Design the jaw for guideway 2 of a three-jaw chuck, 160 mm across.

- Datum: chuck axis; z = 0 at the chuck's face, up is outwards.
- Guideway: 20 mm wide, 23 mm deep, with ribs from z −6 to −14 that leave 12 mm between them.
- Scroll below: rib 4 mm wide, 8 mm pitch, crest z −19.05, floor z −22.8, between about 35 and 61.5 mm radius. With the jaw's tip at radius 14, gaps in the spiral lie at radius 43.8, 51.8 and so on.
- Work: round stock from 3 to 55 mm gripped at the tip; rings gripped from inside, from about 50 to 145 mm bore.
- Load: up to 23 kN radially at full key torque.
- The operator takes jaws out to clean them, and must not mix up the three.
- Spatter and dust; 300 a year.

Grip, sliding and spatter all call for a hard surface on a tough core: 16MnCr5, milled in two set-ups, case-hardened, then ground on guides and tip.

The body is 66 mm long and 19.94 mm wide, 0.06 under its guideway. Side grooves leave an 11.6 mm neck between the ribs, so the jaw can't lift.

Seven teeth underneath, 3.7 mm thick, are placed for this guideway's point on the spiral. The spiral has 2.75 turns, so three engage at most openings, but only two at a quarter of them: 23 000 / (2 x 3.35 x 19.9) = 173 MPa as a mean over the whole flanks. The spiral's curve changes with radius, so the convex flank has 35 mm radius for the tightest turn and the hollow one 62.5 mm for the widest. In other turns a flank bears only on a strip in its middle. The worst is the convex flank when two teeth engage, the outer one in a turn of 51 mm radius: with 23 000 / (2 x 3.35) = 3430 N/mm, Hertz gives a strip 4 mm wide and a peak of about 1060 MPa. Case-hardened flanks bear 1500 MPa.

On top, three steps stand 29.5, about 17 and about 5 mm over the face. Their two outward risers grip bores from 50.4 mm, on the corners of the inner one, to 147 mm and carry grooves for bite. The tip is 3 mm wide with a 120 degree nose, so three jaws close on 3 mm stock; eight cross grooves roughen it. Two dots underneath mark it as number 2.

The part in CadQuery (millimetres):

```python
"""Second jaw."""

import math
import cadquery as cq

CHUCK_D = 160
JAW_W = 20
JAW_PLAY = 0.06
RIB_FROM = -6
RIB_TO = -14
JAW_OPEN = 14
JAW_L, JAW_TIP, JAW_NOSE_ANGLE, JAW_BEVEL, JAW_NECK = 66, 3, 120, 1.5, 11.6
JAW_STEPS = ((23, 29.5), (37, 17.5), (46, 16.5), (60, 5.5), (JAW_L, 4.5))  # from the tip to each step's edge, its height
GRIP_GROOVES, GRIP_GROOVE_W, GRIP_GROOVE_DEEP = (0.6, 6), 2, 0.7  # over each tread
SERRATIONS, SERRATION_PITCH, SERRATION_TOP, SERRATION_W, SERRATION_DEEP = 8, 5.5, 24, 1.5, 1.5
JAW_UNDERSIDE, JAW_TOOTH_END, JAW_TOOTH_T = -18.7, -22.4, 3.7
MARK_D = 2
MARK_PITCH = 4
MARK_ON_JAW = 4.5
SCROLL_D = 123.6
SCROLL_PITCH = 8
SCROLL_RIB = 4
SCROLL_START = 37.5
SCROLL_ARC = 30
JAW_ANGLES = (0, 120, 240)


def ring(inside, z0, z1):
    """Everything further than a radius from the chuck's axis, between two heights."""
    plane = cq.Plane(origin=(-JAW_OPEN, 0, z0), xDir=(-1, 0, 0), normal=(0, 0, 1))
    return cq.Workplane(plane).circle(CHUCK_D).circle(inside).extrude(z1 - z0)


def dots(number):
    """Offsets of the dots in a row that number a jaw or its guideway."""
    return [MARK_PITCH * (k - (number - 1) / 2) for k in range(number)]


SCROLL_BASE = SCROLL_PITCH / (2 * math.pi)  # the spiral unwinds from a circle of this radius


def jaw_outline(z):
    """A jaw from above: its tip at the origin, x outward."""
    half = (JAW_W - JAW_PLAY) / 2
    nose = (half - JAW_TIP / 2) / math.tan(math.radians(JAW_NOSE_ANGLE / 2))
    corner = math.sqrt((JAW_OPEN + JAW_L) ** 2 - half ** 2) - JAW_OPEN
    return (
        cq.Workplane("XY", origin=(0, 0, z))
        .moveTo(0, -JAW_TIP / 2)
        .lineTo(nose, -half)
        .lineTo(corner, -half)
        .threePointArc((JAW_L, 0), (corner, half))
        .lineTo(nose, half)
        .lineTo(0, JAW_TIP / 2)
        .close()
    )


TOOTH_RADII = (SCROLL_START - SCROLL_RIB / 2 - 0.5, SCROLL_D / 2 + 0.7)  # the convex flank fits the scroll's tightest turn, the hollow one its widest


def jaw_teeth_at(number):
    """x of each tooth; each jaw meets the spiral a third of a turn later than the one before."""
    rib = SCROLL_START + SCROLL_PITCH * (JAW_ANGLES[number - 1] - SCROLL_ARC / 2) / 360
    teeth = [rib + SCROLL_PITCH * (k + 0.5) - JAW_OPEN for k in range(-4, 6)]
    return [x for x in teeth if SCROLL_PITCH + 1 < x < JAW_L - SCROLL_RIB]


def tooth_flank(x, radius):
    """Three points of a flank, from one side of the jaw to the other; x is where it stands out most."""
    half = (JAW_W - JAW_PLAY) / 2
    return [(x - radius + math.sqrt(radius ** 2 - (y - SCROLL_BASE) ** 2), y) for y in (-half, SCROLL_BASE, half)]


def jaw_tooth(x):
    convex, hollow = TOOTH_RADII
    outer = tooth_flank(x + JAW_TOOTH_T / 2, convex)
    inner = tooth_flank(x - JAW_TOOTH_T / 2, hollow)
    return (
        cq.Workplane("XY", origin=(0, 0, JAW_TOOTH_END))
        .moveTo(*outer[0])
        .threePointArc(outer[1], outer[2])
        .lineTo(*inner[2])
        .threePointArc(inner[1], inner[0])
        .close()
        .extrude(JAW_UNDERSIDE - JAW_TOOTH_END)
    )


JAW_RISERS = [(JAW_STEPS[k][0], JAW_STEPS[k + 1][1]) for k in (0, 2)]  # the two faces that grip a bore from inside: place, tread
JAW_BEVEL_Y = (JAW_W - JAW_PLAY) / 2 + JAW_BEVEL


def bevel_start(riser):
    """The bevels along a tread run out short of its riser"""
    return math.sqrt((JAW_OPEN + riser + 2 * JAW_BEVEL + 0.1) ** 2 - JAW_BEVEL_Y ** 2) - JAW_OPEN


def tread_bevel():
    cone = cq.Solid.makeCone(0, 2 * JAW_BEVEL, 2 * JAW_BEVEL, pnt=cq.Vector(0, 0, -2 * JAW_BEVEL))
    return (
        cq.Workplane("YZ")
        .polyline([(-2 * JAW_BEVEL, 0), (0, -2 * JAW_BEVEL), (2 * JAW_BEVEL, 0)])
        .close()
        .extrude(JAW_L / 2)
        .union(cq.Workplane(obj=cone))
    )


def jaw_blank():
    top, half = JAW_STEPS[0][1], (JAW_W - JAW_PLAY) / 2
    jaw = jaw_outline(JAW_UNDERSIDE).extrude(top - JAW_UNDERSIDE)
    for (x, _), (_, tread) in zip(JAW_STEPS, JAW_STEPS[1:]):
        jaw = jaw.cut(ring(JAW_OPEN + x, tread, top))
    jaw = jaw.faces(">Z").edges().chamfer(JAW_BEVEL)
    for x, tread in JAW_RISERS:
        for z in (tread + above for above in GRIP_GROOVES):
            jaw = jaw.cut(ring(JAW_OPEN + x - GRIP_GROOVE_DEEP, z, z + GRIP_GROOVE_W))
    for x, tread in JAW_RISERS:
        for side in (-1, 1):
            jaw = jaw.cut(tread_bevel().translate((bevel_start(x), side * JAW_BEVEL_Y, tread)))
    for k in range(SERRATIONS):
        serration = cq.Workplane("XY", origin=(0, 0, SERRATION_TOP - k * SERRATION_PITCH)).box(
            2 * SERRATION_DEEP, JAW_W, SERRATION_W, centered=(True, True, False)
        )
        jaw = jaw.cut(serration)
    for side in (-1, 1):
        groove = cq.Workplane(
            "XY", origin=(JAW_L / 2, side * (JAW_NECK / 2 + half), (RIB_FROM + RIB_TO) / 2)
        ).box(2 * JAW_L, 2 * half, RIB_FROM - RIB_TO + JAW_PLAY)
        jaw = jaw.cut(groove)
    return jaw


number = 2

piece = jaw_blank()
for x in jaw_teeth_at(number):
    piece = piece.union(jaw_tooth(x))
for y in dots(number):
    mark = cq.Solid.makeCone(MARK_D / 2, 0, MARK_D / 2, pnt=cq.Vector(MARK_ON_JAW, y, JAW_UNDERSIDE))
    piece = piece.cut(cq.Workplane(obj=mark))

result = piece
```
